Background: a pipette shows its set volume on three stacked wheels. This wheel shows one figure, is moved a tenth of a turn at each carry, and passes its own carry on once a turn. Heights count from its underside.

- It turns freely on a Ø9 mm threaded screw, which is run in from above and also slides through.
- The next wheel starts at 6.4 mm.
- Two pinions share an axis 9.9 mm from the screw's: module 0.7, 8 teeth, 20° pressure angle.
- The lower pinion drives this wheel. All its teeth end at 1.05 mm.
- The upper pinion is driven by this wheel. Four of its teeth start at 3.55 mm and the four between them at 5.05 mm; all run on past 6.4 mm. It must move a quarter turn per carry and stay locked otherwise.
- Two posts stand 15.7 mm apart, either side of the screw.
- The only load is the neighbours' friction.
- 20,000 a year, two in each pipette. The upper of the two has no further pinion to drive.

Twenty driven teeth of module 0.7 fill the lowest 1.2 mm; two of them make a tenth of a turn. Above them a Ø15.2 mm drum, 3.7 mm high, carries the figures, 4.8 mm apart round it.

The drum ends at 4.9 mm, so the upper pinion's long teeth overlap its edge by 1.35 mm and cannot turn, while the short ones pass over it. At one place the edge is notched down to 3.4 mm, and two carry teeth stand there. They take the pinion on by two of its eight teeth.

Acetal slides well dry and moulds small teeth accurately. All teeth lie along the pull. The bore is Ø9.12 mm, with a bevel on top to lead the screw in. The pin gate sits in a notch 0.5 mm under the upper face, and the wheel stands on a narrow foot of Ø10.2 mm, inside the gate of the wheel below. So no scar touches a running face.

The model, in CadQuery:

```python
"""Digit wheel. From below: driven teeth, the drum, whose notched upper edge locks the pinion, and two carry teeth."""

from math import acos, cos, pi, radians, sin, tan
import cadquery as cq

SCREW_D = 9
MODULE = 0.7
WHEEL_TEETH = 20
BACKLASH = 0.12
PRESSURE_ANGLE = 20
DRUM_D, WHEEL_H, GEAR_H, DRUM_TOP, NOTCH_Z, WHEEL_BORE = 15.2, 6.4, 1.2, 4.9, 3.4, SCREW_D + 0.12
TOOTH = 360 / WHEEL_TEETH
GATE_SUNK = 0.5
WHEEL_FOOT = 5.1


def turned(*points):
    """A solid of revolution about z from (radius, height) corners."""
    return cq.Workplane("XZ").polyline(points).close().revolve(360, (0, 0, 0), (0, 1, 0))


def teeth(count, tip, angles, height):
    # The root circle of a gear of count teeth, with an involute tooth at each of the angles
    r, involute = MODULE * count / 2, lambda a: tan(a) - a
    base, root = r * cos(radians(PRESSURE_ANGLE)), r - 1.25 * MODULE
    half = lambda q: (pi * MODULE / 2 - BACKLASH) / (2 * r) + involute(radians(PRESSURE_ANGLE)) - involute(acos(min(1, base / q)))
    left = [(q * cos(half(q)), q * sin(half(q))) for q in (root - 0.2, base, (base + tip) / 2, tip)]
    right = [(x, -y) for x, y in left]
    tooth = (
        cq.Workplane("XY")
        .moveTo(*left[0])
        .lineTo(*left[1])
        .threePointArc(left[2], left[3])
        .lineTo(*right[3])
        .threePointArc(right[2], right[1])
        .lineTo(*right[0])
        .close()
        .extrude(height)
    )
    gear = cq.Workplane("XY").circle(root).extrude(height)
    for angle in angles:
        gear = gear.union(tooth.rotate((0, 0, 0), (0, 0, 1), angle))
    return gear


r, bore, carry = DRUM_D / 2, WHEEL_BORE / 2, (TOOTH / 2, 3 * TOOTH / 2)

wheel = cq.Workplane("XY", origin=(0, 0, GEAR_H)).circle(r).extrude(DRUM_TOP - GEAR_H)
wheel = wheel.union(teeth(WHEEL_TEETH, r - 0.02, [(k + 0.5) * TOOTH for k in range(WHEEL_TEETH)], GEAR_H))
wheel = wheel.cut(cq.Workplane("XY").circle(WHEEL_FOOT + 1.1).extrude(GATE_SUNK))  # it stands on a narrow foot, clear of the gate of the wheel below

notch = (
    cq.Workplane("XY", origin=(0, 0, NOTCH_Z))
    .polyline([(0, 0), *[(DRUM_D * cos(radians(a)), DRUM_D * sin(radians(a))) for a in carry]])
    .close()
    .extrude(WHEEL_H)
)
wheel = wheel.cut(notch)
wheel = wheel.union(teeth(WHEEL_TEETH, r - 0.02, carry, WHEEL_H - NOTCH_Z - 0.1).translate((0, 0, NOTCH_Z)))
wheel = wheel.union(
    turned((0, 0), (WHEEL_FOOT, 0), (WHEEL_FOOT, GEAR_H), (bore + 1.3, GEAR_H), (bore + 1.3, WHEEL_H), (0, WHEEL_H))
)
wheel = wheel.cut(cq.Workplane("XY").circle(bore).extrude(WHEEL_H))
wheel = wheel.cut(turned((0, WHEEL_H - 1.2), (bore - 0.9, WHEEL_H - 1.2), (bore + 0.3, WHEEL_H), (0, WHEEL_H)))  # leads the screw in
wheel = wheel.cut(  # keeps the gate off the running face
    cq.Workplane("XY", origin=(-r, 0, WHEEL_H - GATE_SUNK)).box(r, 2, 1, centered=(True, True, False))
)

result = wheel
```
